Each upright of a telescoping mast rides on two profile-rail blocks. Design what joins the upright to its pair of blocks.

Datum: the rail's centre line.
- The blocks are 77.5 mm long including their seals, with four M6 threads each, 40 mm along by 53 mm across.
- A 12 mm aluminium spacer lies between each block and this part, with 6.6 mm holes over the block's threads.
- The upright is a 40 mm wide tube, centred on the rail, on the side away from the blocks.
- Fixed stops stand 1,505 mm apart. The travel must be 1,255 mm, and this part, not the seals, must hit the stops.
- The two uprights belong to one welded frame whose width may be out by 1 mm either way.
- Sideways load at each block: up to 4.9 kN, in opposite directions.
- Yearly need: 200.

The stops fix the length: 1,505 - 1,255 = 250 mm. The blocks want to be as far apart as that allows, because a wider spacing lowers the sideways load. I set them 164.5 mm apart, which leaves each seal 4 mm inside the plate's end.

It is laser-cut from 8 mm S235 and welded to the upright. At 80 mm wide it leaves 20 mm either side of the tube, where the screw heads sit. The 10 mm heads stand only 1.5 mm from the tube, and 0.5 mm with the frame 1 mm out, so a weld bead along the whole side would foul them. I therefore leave the bead out for 16 mm at each screw, which clears the head by 3 mm at either end. The four gaps take 64 of the 250 mm on each side.

The eight holes are slots, 6.6 mm wide with 2 mm of extra length across the rail. They take up the frame's error, and the screws are tightened last. Grip alone then holds the blocks sideways. Four M6 screws at about 9 kN each and 0.15 friction hold 5.4 kN, above the 4.9 kN needed. That counts on bare metal, since paint creeps under the screws and slackens them. So the plate is masked where the spacers and the screw heads bear, with 1 mm over for the frame's error, before the frame is painted. The rest is painted against rust. The model below is the plate alone, with the weld's gaps and the masking as a note.

CAD program (build123d, mm):

```python
"""Stage plate."""

from build123d import *

Z = Vector(0, 0, 1)
THICK = 8
CLEAR = {4: 4.5, 5: 5.5, 6: 6.6, 8: 9, 10: 11}  # ISO 273 medium
BLOCK_L = 77.5
BLOCK_HOLES = (40, 53)
MAST_LOW = 265
MAST_L = 1505
LIFT = 1255  # of each stage, for a wall 3 m high
RUNNER_H, RUNNER_HALF, BLOCK_ROOM = MAST_L - LIFT, 40, 4  # the plate meets the fixed stops; the blocks' seals stay clear
BLOCK_SLOT = 2  # across the rail: takes up the error in the welded frame's width
BLOCK_Z = (MAST_LOW + BLOCK_ROOM + BLOCK_L / 2, MAST_LOW + RUNNER_H - BLOCK_ROOM - BLOCK_L / 2)
BLOCK_MID = sum(BLOCK_Z) / 2


def lug(corners, holes, thickness=THICK):
    """A lug of plate from its corners (x, y, radius), with holes (diameter, x, y)."""
    with BuildPart() as piece:
        with BuildSketch() as face:
            with BuildLine():
                Polyline(*[c[:2] for c in corners], close=True)
            make_face()
            for x, y, r in corners:
                if r:
                    fillet(face.vertices().sort_by_distance((x, y, 0))[0], r)
            for d, x, y in holes:
                with Locations((x, y)):
                    Circle(d / 2, mode=Mode.SUBTRACT)
        extrude(amount=thickness, dir=Z)
    return piece.part


inner = -RUNNER_HALF
outer = RUNNER_HALF
holes = ()

# Welded to the upright with the bead left out for 16 mm at each screw; masked where spacers and screw heads bear, then painted
with BuildPart() as runner:
    add(lug([(inner, -RUNNER_H / 2, 4), (outer, -RUNNER_H / 2, 4), (outer, RUNNER_H / 2, 4), (inner, RUNNER_H / 2, 4)], holes))
    with BuildSketch():
        with Locations(*[(0, z - BLOCK_MID) for z in BLOCK_Z]):
            with GridLocations(*BLOCK_HOLES[::-1], 2, 2):
                SlotCenterToCenter(BLOCK_SLOT, CLEAR[6])
    extrude(amount=THICK, mode=Mode.SUBTRACT)

result = runner.part
```
